Between a push key and its small switch, something must pass on a light click yet spare the switch a hard thumb. It sits in a pocket in the key's back, 4.3 x 2.7 mm and 1 mm deep, and bears on a plunger of 2.6 x 1 mm. The switch clicks at 1.6 N and has 0.25 mm of travel, while the key moves 0.7 mm before a solid stop takes the thumb's 50 N. The device works in a car at -20 to 70 °C and holds two, so 40,000 are needed a year.

The key moves 0.45 mm further than the switch, and this piece has to give that much. EPDM rubber does so and bears the heat of a car. A flat patch needs no mould: it is die cut from self-adhesive sheet and stuck into the pocket.

At 1 mm thick it lies flush with the key's back, and the plunger sinks into it by up to 0.45 mm. It is 4 x 2.4 mm with 0.5 mm corners, which leaves 0.15 mm all round. That gap holds about 2 mm³, more than the 1.2 mm³ that the plunger displaces at the stop, so the rubber can bulge instead of locking solid. The force that then reaches the switch is still to be measured.

The part in CadQuery (millimetres):

```python
"""Key buffer."""

import cadquery as cq

BUFFER_W = 4
BUFFER_H = 2.4
BUFFER_T = 1
BUFFER_R = 0.5

result = (
    cq.Workplane("XY")
    .box(BUFFER_W, BUFFER_H, BUFFER_T, centered=(True, True, False))
    .edges("|Z")
    .fillet(BUFFER_R)
)
```
